Contact end of a 16 A five-pin plug, 20,000 a year. Datum: mouth at z = 0, z toward the cable, y away from the key, angles anticlockwise about z from x.

- Socket: shroud 56.1 outside, 48.8 inside, 37 long; key 6 wide, 3 high.
- Pins: four 5 mm, one 7 mm at the key, evenly on 26.5 mm; 9 mm shoulders bear at z = 40.
- Pin carrier: bears at z = 49, with a 3.2 mm hole on the axis for a 2.9 screw.
- Rear body: bore 58.3, rim 66 across from z = 40.2. Entries 10.1 and 11.6 wide, 62.6 across, lead to slots whose front faces lie at z = 44.4. After a 22° turn they stop 1 mm clockwise of 0° and 180° respectively. A latch tooth at 206° reaches 1.1 mm inside a 58 mm circle, up to z = 44.4.
- Foam ring in the body: 52 to 58 across, 2 thick, back at z = 48; squeeze it 35%. A lip of the body, 52 across, stands inside the ring and reaches forward to z = 44.6.

150 N acts both ways. Splashes.

Flame-retardant PA6 suits a live plug that takes knocks, and it moulds in one piece. Two jaws form the key, flange, lugs and notch; a core forms the shroud's bore. The jaws open along x. A square blunt end on the sunk pointer would be a 0.25 mm deep wall across that pull and catch on its jaw, so the end slopes out over 1 mm, at 7° to the pull.

A 3 mm floor carries the pins in holes 0.2 mm over their size. A central boss ends at z = 49. Its 2.35 mm screw hole stops at the floor's back.

Behind a 65 mm flange, a 58 mm spigot enters the body and ends at z = 46.7. That leaves the foam 1.3 of its 2 mm.

The two lugs are 9.5 and 11 mm wide, so the body goes on only one way. Both are 2 mm high with a 0.7 mm ramp that draws the foam down. In withdrawal each takes 75 N at 1.07 mm. The narrower has 7 mm of width beside its ramp: 75 x 1.07 / (7 x 2.3²/6) = 13 MPa. The latch notch is 1.4 mm deep and about 8 mm wide, with room for a screwdriver blade beside the tooth.

The model, in CadQuery:

```python
"""Plug front."""

from math import radians, tan
import cadquery as cq

PLAY = 0.15
PILOT_D = 2.35
BOSS_D = 6
WALL = 2.2
SHROUD_D, SHROUD_BORE, SHROUD_L = 56.1, 48.8, 37  # IEC 60309-2, 16 A, 3P+N+E, 6 h
PIN_CIRCLE, PIN_D, EARTH_D = 26.5, 5, 7  # IEC 60309-2
POLES = {net: -90 - 72 * k for k, net in enumerate(("PE", "L1", "L2", "L3", "N"))}
COLLAR_H = 0.5
KEY_W, KEY_L = 6, 11
FLANGE_D, FLANGE_Z, LOBE_D, LOBE_Y = 65, 40, 12, -30
PANEL_Z, PANEL_L, PANEL_W, PANEL_DEPTH, POINTER = 20.5, 19, 30, 0.25, (9, 27)
SPIGOT_D = 58
SPIGOT_Z = 46.7
BAYONET_H = 2
BAYONET_RAMP = 2.5
BAYONETS = [(0, 9.5), (180, 11)]  # angle and width; unequal, so that the body goes on only where it latches
LATCH_ANGLE = 206
LATCH_W = 4.5
LATCH_GRIP = 1.1
GASKET_SQUEEZE = 0.7
RIM_D = 66
RIM_Z = 50
SLOT_Z = 44.4
SLOT_Y = -1
HUB_Z = 49


def rounded(corners):
    """A polygon; a third number rounds that corner."""
    points = [c[:2] for c in corners]
    sketch = cq.Sketch().polygon(points + points[:1])
    for x, y, radius in (c for c in corners if len(c) == 3):
        sketch = sketch.reset().vertices(cq.selectors.NearestToPointSelector((x, y, 0))).fillet(radius)
    return sketch.reset()


def post(d, z0, z1, draft=0.5):
    """A boss or cored hole, d across at z0 and narrowing toward z1."""
    length = abs(z1 - z0)
    return cq.Solid.makeCone(d / 2, d / 2 - length * tan(radians(draft)), length,
                             cq.Vector(0, 0, z0), cq.Vector(0, 0, z1 - z0))


def turned(*corners):
    """A round body about z from corners (radius, z)."""
    return cq.Workplane("YZ").placeSketch(rounded(corners)).revolve(360, (0, 0, 0), (0, 1, 0))


def ring(outer_d, inner_d, z0, z1):
    return cq.Workplane(origin=(0, 0, z0)).circle(outer_d / 2).circle(inner_d / 2).extrude(z1 - z0)


def pole(net):
    """A pin's place in the plug, its x axis pointing outward."""
    return cq.Location((0, 0, 0), (0, 0, 1), POLES[net]) * cq.Location((PIN_CIRCLE / 2, 0, 0))


def pin_d(net):
    return EARTH_D if net == "PE" else PIN_D


def bayonet_lug(width):
    """Its ramp draws the body onto the gasket, and its end stops the turn."""
    return (
        cq.Workplane("YZ")
        .polyline([(SLOT_Y, SPIGOT_Z), (SLOT_Y - width, SPIGOT_Z), (SLOT_Y - width, SLOT_Z),
                   (SLOT_Y - BAYONET_RAMP, SLOT_Z), (SLOT_Y, SLOT_Z + GASKET_SQUEEZE)])
        .close()
        .extrude(RIM_D)
        .intersect(ring(SPIGOT_D + 2 * BAYONET_H, SPIGOT_D - WALL, FLANGE_Z, RIM_Z))
    )


def latch_tooth(width, play):
    """Seen along the plug's axis: square toward opening, sloped behind."""
    tip, root = SPIGOT_D / 2 - LATCH_GRIP - play, SPIGOT_D / 2 + 1
    return (
        cq.Workplane(origin=(0, 0, FLANGE_Z))
        .transformed(rotate=(0, 0, LATCH_ANGLE))
        .polyline([(tip, play), (tip, 1.5 - width), (root, -width), (root, play)])
        .close()
    )


outer, inner, spigot = SHROUD_D / 2, SHROUD_BORE / 2, SPIGOT_D / 2
part = turned((0, SHROUD_L), (inner, SHROUD_L, 0.5), (inner + 0.4, 0, 0.3), (outer, 0, 0.6), (outer, SHROUD_L - 1.5),
              (outer + 0.5, SHROUD_L - 1.4), (outer + 0.5, SHROUD_L), (FLANGE_D / 2, SHROUD_L + 0.2, 1.5),
              (FLANGE_D / 2, FLANGE_Z), (spigot, FLANGE_Z), (spigot, SPIGOT_Z), (spigot - 2.8, SPIGOT_Z),
              (spigot - 3, FLANGE_Z), (0, FLANGE_Z))

key = (
    cq.Workplane(origin=(0, -outer, 0))
    .circle(KEY_W / 2)
    .extrude(KEY_L)
    .cut(cq.Workplane().circle(outer - 1).extrude(KEY_L))
)
lobe = cq.Workplane(origin=(0, LOBE_Y, FLANGE_Z)).circle(LOBE_D / 2).extrude(SHROUD_L + 0.3 - FLANGE_Z)
part = part.union(key).union(lobe)

for angle, width in BAYONETS:
    part = part.union(bayonet_lug(width).rotate((0, 0, 0), (0, 0, 1), angle))
notch = latch_tooth(2 * LATCH_W, 2 * PLAY)  # with room for a blade beside the body's latch tooth
part = part.cut(notch.extrude(SLOT_Z + 2 * PLAY - FLANGE_Z))

# sunk rating panel, and the pointer for closing the plug
panel = (
    cq.Workplane("YZ", origin=(0, 0, PANEL_Z))
    .rect(PANEL_W, PANEL_L)
    .extrude(SHROUD_D)
    .edges("|X")
    .fillet(1.5)
)
pointer = (
    cq.Workplane("XZ", origin=(POINTER[0], SHROUD_D, POINTER[1]))
    .transformed(rotate=(0, 0, 180))
    .polygon(3, 2 * 3.3)
    .extrude(SHROUD_D - inner)
)
core = cq.Workplane().cylinder(2 * SHROUD_L, outer - PANEL_DEPTH)
# slopes the pointer's blunt end out over 1 mm, so that it leaves its jaw along x
ramp = cq.Workplane().box(SHROUD_D, 2 * (outer - 0.95), 2 * SHROUD_L).rotate((0, 0, 0), (0, 0, 1), -7)
part = part.cut(panel.cut(core)).cut(pointer.cut(core).cut(ramp))

for net in POLES:
    part = part.union(post(pin_d(net) + 5, SHROUD_L, SHROUD_L - COLLAR_H, 30).moved(pole(net)))
    part = part.cut(post(pin_d(net) + 0.2, FLANGE_Z, SHROUD_L - 1).moved(pole(net)))
part = part.union(post(BOSS_D + 0.5, FLANGE_Z, HUB_Z))  # boss for the carrier's screw
part = part.cut(post(PILOT_D, HUB_Z, FLANGE_Z))

result = part
```
